A milling spindle's gripper pulls an SK30 tool holder into its taper by this stud. Distances run along the axis from the holder's flat end face, where the stud must stop.

- Gripper side: collar 17 mm across; neck 9 mm, clear from 11 to 17; pull face 15° off square, outer edge at 19, root nearer the holder; knob 13 mm, ending at 24, with a 30° lead.
- Holder side: counterbore 13 H7, 5.5 deep, then M12 × 1.75 right hand to 24 deep. The stud's tip lies at 20.
- Pull: 6 kN repeatedly, 15 kN once.
- Fitting: 24 N m by open-ended spanner.
- Hard fingers slide over the knob; the shank must not be brittle.
- Coolant: 5 L/min through the stud, losing under 5 bar. Its tube seals on the knob's end, 6 to 9 mm across.
- Speed: 15,000 rpm, balanced.
- Quantity: 4,000 a year.

Hard knob, tough shank: that calls for 16MnCr5, turned from bar and case-hardened with the thread left uncased. Pilot, seat, neck and knob are then ground.

The neck is the smallest section that carries the full pull. At 8.98 mm across with a 2.5 mm bore it has 58 mm², so 15 kN gives 257 MPa. R1 under the knob and R2 at the 45° cone ease the load round its ends. The bore loses about 3 bar at 5 L/min, and its 60° mouths serve as grinding centres; the knob's, 5.3 mm across, stays inside the tube's seal.

The pilot is 12.98 mm across and 5 mm long, so it centres the stud without bottoming. An R0.75 relief at its root lets the wheel finish pilot and seat together. Below it, a 9.6 mm relief gives the threading tool its run-out.

Two flats 13.9 mm apart take a 14 mm spanner. They keep balance and leave 34 mm² of seat, where a hexagon would leave about 10.

CAD program (build123d, mm):

```python
"""Pull stud."""

from math import radians, tan
from build123d import *

LENGTH = 44
PLAY = 0.02  # ground off pilot, neck and knob, which must not exceed their nominal sizes
KNOB_D = 13
KNOB_END = 24
KNOB_LEAD = 2
KNOB_LEAD_ANGLE = 30
PULL_EDGE = 19  # from the seat to the outer edge of the pull face
PULL_ANGLE = 15
PULL_FILLET = 1
PULL_EDGE_ROUND = 0.2  # the gripper's fingers ride over this edge
NECK_D = 9
COLLAR_D = 17
COLLAR_W = 4
COLLAR_CHAMFER = 0.4
CONE_ANGLE = 45
CONE_FILLET = 2
ACROSS_FLATS = 13.9  # for a 14 spanner
PILOT_D = 13
PILOT_L = 5
PILOT_CHAMFER = 0.3
UNDERCUT_D = 12
UNDERCUT_IN_SEAT = 0.1
UNDERCUT_FILLET = 0.75  # one arc of a full-radius insert, and so wider on the pilot
THREAD_D = 12
TIP_D = 8.6
RELIEF_D = 9.6
RELIEF_W = 2.5
RELIEF_FILLET = 0.6
RUN_OUT_ANGLE = 30
BORE_D = 2.5
TIP_CENTRE_D = 3
KNOB_CENTRE_D = 5.3  # DIN 332 A 2.5
CENTRE_ANGLE = 60
TIP = KNOB_END - LENGTH
KNOB_R = (KNOB_D - PLAY) / 2
NECK_R = (NECK_D - PLAY) / 2
PILOT_R = (PILOT_D - PLAY) / 2
UNDERCUT_AT = (UNDERCUT_D / 2 + UNDERCUT_FILLET, UNDERCUT_IN_SEAT - UNDERCUT_FILLET)
THREAD_START = TIP + (THREAD_D - TIP_D) / 2
RELIEF_START = -PILOT_L - RELIEF_W
THREAD_END = RELIEF_START - (THREAD_D - RELIEF_D) / 2 / tan(radians(RUN_OUT_ANGLE))
NECK_START = COLLAR_W + (COLLAR_D / 2 - NECK_R) / tan(radians(CONE_ANGLE))
NECK_END = PULL_EDGE - (KNOB_R - NECK_R) * tan(radians(PULL_ANGLE))
KNOB_END_R = KNOB_R - KNOB_LEAD * tan(radians(KNOB_LEAD_ANGLE))
THREAD = [
    (TIP_D / 2, TIP, 0),
    (THREAD_D / 2, THREAD_START, 0),
    (THREAD_D / 2, THREAD_END, 0),
    (RELIEF_D / 2, RELIEF_START, RELIEF_FILLET),
    (RELIEF_D / 2, -PILOT_L, RELIEF_FILLET),
]
PILOT = [
    (PILOT_R - PILOT_CHAMFER, -PILOT_L, 0),
    (PILOT_R, -PILOT_L + PILOT_CHAMFER, 0),
    (PILOT_R, 0, 0),
    (COLLAR_D / 2 - COLLAR_CHAMFER, 0, 0),
    (COLLAR_D / 2, COLLAR_CHAMFER, 0),
]
KNOB = [
    (COLLAR_D / 2, COLLAR_W, 0),
    (NECK_R, NECK_START, CONE_FILLET),
    (NECK_R, NECK_END, PULL_FILLET),
    (KNOB_R, PULL_EDGE, PULL_EDGE_ROUND),
    (KNOB_R, KNOB_END - KNOB_LEAD, 0),
    (KNOB_END_R, KNOB_END, 0),
]

outline = THREAD + PILOT + KNOB
with BuildPart() as stud:
    # Turned body, with its blends and the grinding relief
    with BuildSketch(Plane.XZ) as section:
        Polygon((0, TIP), *[(r, z) for r, z, _ in outline], (0, KNOB_END), align=None)
        for r, z, radius in outline:
            if radius:
                fillet(section.vertices().sort_by_distance((r, z, 0))[0], radius)
        with Locations(UNDERCUT_AT):
            Circle(UNDERCUT_FILLET, mode=Mode.SUBTRACT)
    revolve(axis=Axis.Z)

    # Coolant bore, countersunk from both ends
    for end, mouth in (Plane.XY.offset(KNOB_END), KNOB_CENTRE_D), (Plane.YX.offset(-TIP), TIP_CENTRE_D):
        with Locations(end):
            CounterSinkHole(BORE_D / 2, mouth / 2, counter_sink_angle=CENTRE_ANGLE)

    # Spanner flats, running out in the cone
    with BuildSketch():
        with PolarLocations(ACROSS_FLATS / 2, 2):
            Rectangle(COLLAR_D, COLLAR_D, align=(Align.MIN, Align.CENTER))
    extrude(amount=NECK_START, mode=Mode.SUBTRACT)

result = stud.part
```
